We need the plate on which a 250 kg robot arm stands. It closes the top of a welded pedestal. Datum: the arm's upright axis on the plate's top face; X forward, Y left, in mm.

- Pedestal: a rectangle of rails 101.6 wide, outside edges at X −512 and 428, Y −337.8 and 358.8. The plate is welded to it.
- Arm base: three M16 bolts at (269, 0) and (−215, ±290), tightened to 80 kN, reaching 29 below the top face. The rails have 22 mm holes under the rear two.
- Two locating sleeves, 25 in diameter, enter 8 deep round the rear bolts.
- From below: an earth stud at (−250, −170) and a cable standoff at (−320, −178), each with 10 mm of M6 thread.

End stops tilt the plate with an estimated 7 kN m. The top must be flat after welding. Indoor workshop; 100 a year.

The plate covers the rails to their outer edges, so it is 940 × 696.6 mm. I cut it by laser from S235, which welds readily to the pedestal.

The rear bolts set the thickness. Their sleeves take 8 mm, and I want a full bolt diameter of thread below them, so the finished plate is 24 mm. Taking three quarters of π × 16 × 16 as the shear area, 600 mm² × 0.58 × 360 MPa holds about 125 kN against 80, plus 15 at an end stop.

Welding distorts the plate, so the top is faced afterwards, and the sleeve seats and M16 threads are made then. Four 6.6 mm holes at X −360 and 180, Y ±150 hold it down for this. Their 22 mm sinks, 5 mm deep, keep low screw heads below the cutter. The two M6 threads from below are blind, 12 mm deep, so the top stays closed there.

CAD program (CadQuery, mm):

```python
"""Robot plate. Z = 0 is its underside, so the brief's datum on the top face lies at Z = 24."""

import cadquery as cq

AXIS1_AT = (948, 1477, 480)  # on the plate's top face, from the corner with the least X and Y of the floor frame under the pedestal
PITCH = {3: 0.5, 4: 0.7, 5: 0.8, 6: 1, 8: 1.25, 10: 1.5, 12: 1.75, 16: 2}
TAP_DRILL = {3: 2.5, 4: 3.3, 5: 4.2, 6: 5, 8: 6.8, 10: 8.5, 12: 10.2, 16: 14}
CLEAR = {3: 3.4, 4: 4.5, 5: 5.5, 6: 6.6, 8: 9, 10: 11, 12: 13.5, 16: 18}
LEAD_IN = 0.5
CLAMP_SINK = 5


def corners(length, width, about=(0, 0)):
    return [(about[0] + i * length / 2, about[1] + j * width / 2) for i in (-1, 1) for j in (-1, 1)]


def turned(profile, points):
    """Revolves a half section (radius, height) about the Z axis at each of the points."""
    body = cq.Workplane("XZ").polyline(profile).close().revolve(360, (0, 0), (0, 1)).val()
    return cq.Workplane("XY").pushPoints(points).eachpoint(lambda place: body.moved(place))


def seats(points, diameter, mouth, floor):
    """Machined bores, open upward, with a lead-in."""
    radius = diameter / 2
    return turned(
        [(0, mouth), (radius + LEAD_IN, mouth), (radius, mouth - LEAD_IN), (radius, floor), (0, floor)],
        points,
    )


def tapped(points, m, start, end):
    """Metric coarse threads, open downward; a blind one is drilled three pitches deeper."""
    drill, bottom = TAP_DRILL[m], end + 3 * PITCH[m]
    return turned(
        [
            (0, start),
            (m / 2, start),
            (m / 2, end),
            (drill / 2, end),
            (drill / 2, bottom),
            (0, bottom + 0.3 * drill),
        ],
        points,
    )


def clamp_sinks(points, d, face):
    """They take the heads of the screws that hold a piece down while this face is cut."""
    floor = face - CLAMP_SINK
    return turned([(0, face), (d / 2, face), (d / 2, floor), (0, floor - 0.3 * d)], points)


BASE_BOLTS = [(269, 0), (-215, 290), (-215, -290)]
GUIDED_BOLTS, GUIDE_BORE, GUIDE_DEEP = BASE_BOLTS[1:], 25, 8  # two fitted sleeves locate the base on its plate
EARTH_STUD = (-250, -170)

TUBE_WIDE = 101.6
CROSS_MEMBERS = (1190, 1785)
PEDESTAL_LEFT, PEDESTAL_RIGHT, ROBOT_SHEET = 436, 1376, 24  # the plate as faced, after the pedestal is welded
PEDESTAL_DEEP = CROSS_MEMBERS[1] - CROSS_MEMBERS[0] + TUBE_WIDE
FRAME_TIE, PLATE_CLAMPS = (EARTH_STUD[0] - 70, EARTH_STUD[1] - 8), corners(540, 300, (-90, 0))

middle = ((PEDESTAL_LEFT + PEDESTAL_RIGHT) / 2 - AXIS1_AT[0], sum(CROSS_MEMBERS) / 2 - AXIS1_AT[1])
plate = (
    cq.Workplane("XY", origin=(*middle, 0))
    .box(PEDESTAL_RIGHT - PEDESTAL_LEFT, PEDESTAL_DEEP, ROBOT_SHEET, centered=(True, True, False))
    .edges("|Z")
    .fillet(5)
    .faces(">Z")
    .workplane(origin=(0, 0, ROBOT_SHEET))
    .pushPoints(BASE_BOLTS)
    .hole(16)
    .pushPoints(PLATE_CLAMPS)
    .hole(CLEAR[6])
    .cut(seats(GUIDED_BOLTS, GUIDE_BORE, ROBOT_SHEET, ROBOT_SHEET - GUIDE_DEEP))
    .cut(clamp_sinks(PLATE_CLAMPS, 22, ROBOT_SHEET))
    .cut(tapped([EARTH_STUD, FRAME_TIE], 6, 0, 12))
)

result = plate
```
